Each switch holds four of these guides, 16,000 a year, which take a QSFP28 module of 18.35 x 8.5 mm to SFF-8663, earth it, latch it and stop it under a push of up to 60 N. Measured from the mouth and up from the board, the connector (18.2 wide, 5.35 high) begins at 45.1, the module's end must stop at 48, and its latch shoulders then lie at 18.1. Plated holes wait in the board 9.45 either side of the middle, at 5.5, 22, 46 and 56. A heat sink, 17 x 33 with a boss 13 wide, sits on top, centred at 30.5, and must reach the module; its spring clip hooks on at both sides, 7.5 above the board.

Nickel silver strip, 0.25 thick, springs, solders without plating and suits a progressive die at 16,000 a year. The strip folds into a box 18.65 x 8.8 inside, which leaves the module 0.15 a side. Its floor is six flaps that meet in the middle, with eight solder pins between and behind them; 60 N on their 1.6 mm² is under 40 MPa.

Eight fingers, four in the roof and four in the floor, earth the module. Two side flaps spring in behind its shoulders. A window in the roof lets the sink's boss through and holds it lengthwise. Small barbs on the sides catch the clip.

A tab, 10 wide, bent down from the roof stops the module. If all 60 N landed on it, its root would see roughly 490 MPa, so the strip must be spring-hard and this is to be tested.

The model, in FreeCAD:

```python
"""Cage. QSFP cage, 18.65 x 8.8: mouth at y = 0, board at z = 0."""

import FreeCAD as App
import Part
from FreeCAD import Vector
from math import cos, radians, sin, tan

CAGE_T = 0.25
CAGE_W = 18.65
CAGE_H = 8.8
CAGE_FLOOR = 0.75
CAGE_STOP = 48
CAGE_ROOF = CAGE_FLOOR + CAGE_H
CAGE_LENGTH = CAGE_STOP + 10.4
FLAP_TIP = CAGE_STOP - 29.9
FLAP, FLAP_TURN, CAGE_PINS, CAGE_PIN, FLOOR_FLAPS = (11.5, 3.5), 3.7, (5.5, 22, 46, 56), (0.8, 2.2), ((0, 4), (7, 20.5), (23.5, 44.5))
FINGER, FINGER_LIP, FINGER_X, SLIT, STOP_TAB = (7, 2), (1.5, 15), (-6, -2.5, 2.5, 6), 0.4, (10, 1.4)  # spring fingers earth the module; their lips turn away from it
ROOF_FINGERS, FLOOR_FINGERS = (1.5, 4.5), (9, 2.5)  # root and angle
SINK = (17, 33)
SINK_BOSS = (13, 0.8)
SINK_PLAY = 0.1
SINK_AT = CAGE_STOP - 1 - SINK[1] / 2
BARB = (5, 0.65)
BARB_Z = 8


def both(points):
    """A right half and its mirror image, as one outline."""
    return [*points, *[(-x, y) for x, y in reversed(points)]]


def rectangle(x0, x1, y0, y1):
    return [(x0, y0), (x1, y0), (x1, y1), (x0, y1)]


def prism(outline, z0, z1):
    """An outline in x and y, from z0 to z1."""
    points = [Vector(x, y, z0) for x, y in outline]
    return Part.Face(Part.makePolygon(points + points[:1])).extrude(Vector(0, 0, z1 - z0))


def across(profile, x0, x1):
    """A profile in y and z, from x0 to x1."""
    points = [Vector(x0, y, z) for y, z in profile]
    return Part.Face(Part.makePolygon(points + points[:1])).extrude(Vector(x1 - x0, 0, 0))


def bent(points, radius, t, width):
    """A strip whose middle follows points in x and z."""
    points = [Vector(x, -width / 2, z) for x, z in points]
    ways = [(b - a).normalize() for a, b in zip(points, points[1:])]
    # Ends of the straight runs and middles of the bends, each with its direction
    ends = [(points[0], ways[0])]
    for p, a, b in zip(points[1:], ways, ways[1:]):
        r, half = radius + t / 2, a.getAngle(b) / 2
        setback = r * tan(half)
        middle = p + (b - a).normalize() * (r / cos(half) - r)
        ends += [(p - a * setback, a), (middle, (a + b).normalize()), (p + b * setback, b)]
    ends.append((points[-1], ways[-1]))
    left = [p + Vector(-d.z, 0, d.x) * (t / 2) for p, d in ends]
    right = [p - Vector(-d.z, 0, d.x) * (t / 2) for p, d in reversed(ends)]

    edges = []
    for side, start in ((left, right[-1]), (right, left[-1])):
        edges.append(Part.LineSegment(start, side[0]).toShape())
        for i in range(0, len(side) - 1, 3):
            edges.append(Part.LineSegment(side[i], side[i + 1]).toShape())
            if i + 3 < len(side):
                edges.append(Part.Arc(side[i + 1], side[i + 2], side[i + 3]).toShape())
    return Part.Face(Part.Wire(edges)).extrude(Vector(0, width, 0))


def sink_window():
    """Half of the window in the cage's roof; its shoulders keep the sink off the stop tab."""
    wide, narrow, half = SINK_BOSS[0] / 2 + 0.2, STOP_TAB[0] / 2 + SLIT, SINK[1] / 2 + SINK_PLAY
    return [(wide, SINK_AT - half), (wide, SINK_AT + half), (narrow, SINK_AT + half), (narrow, CAGE_STOP + 2 * CAGE_T)]


def tube(width, height, r):
    """A rounded bar along the cage."""
    corner = Vector(-width / 2, 0, CAGE_FLOOR + CAGE_H / 2 - height / 2)
    bar = Part.makeBox(width, CAGE_LENGTH - 0.5, height, corner)
    return bar.makeFillet(r, [e for e in bar.Edges if e.BoundBox.YLength > 1])


t, x, low = CAGE_T, CAGE_W / 2, CAGE_FLOOR + CAGE_T
cage = tube(CAGE_W + 2 * t, CAGE_H + 2 * t, 2 * t).cut(tube(CAGE_W, CAGE_H, t))

# The floor is six flaps that meet in the middle; pins stand between them
cage = cage.cut(prism(rectangle(-0.1, 0.1, 0, CAGE_LENGTH), 0, low))
for (_, y0), (y1, _) in zip(FLOOR_FLAPS, [*FLOOR_FLAPS[1:], (CAGE_LENGTH, 0)]):
    cage = cage.cut(prism(rectangle(-10, 10, y0, y1), 0, low))
for s in (-1, 1):
    for y in CAGE_PINS:
        w, h = CAGE_PIN
        pin = across(both([(w / 2, -h), (w / 2, 0), (1, 0), (1, low)]), s * x, s * (x + t))
        cage = cage.fuse(pin.translated(Vector(0, y, 0)))
    wall = s * (x + t / 2)
    middle = CAGE_FLOOR + CAGE_H / 2
    # A lanced flap, turned inward
    reach = FLAP[1] / 2 + SLIT
    cage = cage.cut(across(rectangle(FLAP_TIP - FLAP[0], FLAP_TIP + SLIT, middle - reach, middle + reach), wall - 1, wall + 1))
    flap = Part.makeBox(t, FLAP[0] + 0.1, FLAP[1], Vector(-t / 2, 0, -FLAP[1] / 2))
    flap = flap.rotated(Vector(0, 0, 0), Vector(0, 0, 1), s * FLAP_TURN)
    cage = cage.fuse(flap.translated(Vector(wall, FLAP_TIP - FLAP[0] - 0.05, middle)))
    cage = cage.cut(across(rectangle(SINK_AT - BARB[0] / 2 - SLIT, SINK_AT + BARB[0] / 2 + SLIT, BARB_Z - BARB[1] - 0.7, BARB_Z), wall - 1, wall + 1))
    barb = bent([(wall, t), (wall, -1.5 * t), (s * (x + t + BARB[1]), -1.5 * t)], t, t, BARB[0])
    cage = cage.fuse(barb.translated(Vector(0, SINK_AT, BARB_Z)))

# Spring fingers in roof and floor
for (y, turn), z, inward in ((ROOF_FINGERS, CAGE_ROOF + t / 2, -1), (FLOOR_FINGERS, CAGE_FLOOR - t / 2, 1)):
    rise, fall = radians(inward * turn), radians(-inward * FINGER_LIP[1])
    crown = (FINGER[0] * cos(rise), FINGER[0] * sin(rise))
    lip = (crown[0] + FINGER_LIP[0] * cos(fall), crown[1] + FINGER_LIP[0] * sin(fall))
    finger = bent([(-0.5, 0), (0, 0), crown, lip], t, t, FINGER[1]).rotated(Vector(0, 0, 0), Vector(0, 0, 1), 90)
    for u in FINGER_X:
        cage = cage.cut(prism(rectangle(u - FINGER[1] / 2 - SLIT, u + FINGER[1] / 2 + SLIT, y, y + FINGER[0] + FINGER_LIP[0] + SLIT), z - 1, z + 1))
        cage = cage.fuse(finger.translated(Vector(u, y, z)))

# The window that holds the sink, the module's stop, and the rear wall
cage = cage.cut(prism(both(sink_window()), CAGE_ROOF - 1, CAGE_ROOF + 1))
for y, s, half, z in ((CAGE_STOP, 1, STOP_TAB[0] / 2, CAGE_ROOF - STOP_TAB[1]), (CAGE_LENGTH + t, -1, x - t, 0.2)):
    cage = cage.fuse(across([(y, z), (y + s * t, z), (y + s * t, CAGE_ROOF - t / 2), (y + s * 1.5 * t, CAGE_ROOF), (y + s * 3 * t, CAGE_ROOF),
                             (y + s * 3 * t, CAGE_ROOF + t), (y + s * t, CAGE_ROOF + t), (y, CAGE_ROOF)], -half, half))

result = cage.removeSplitter()
Part.show(result)
```
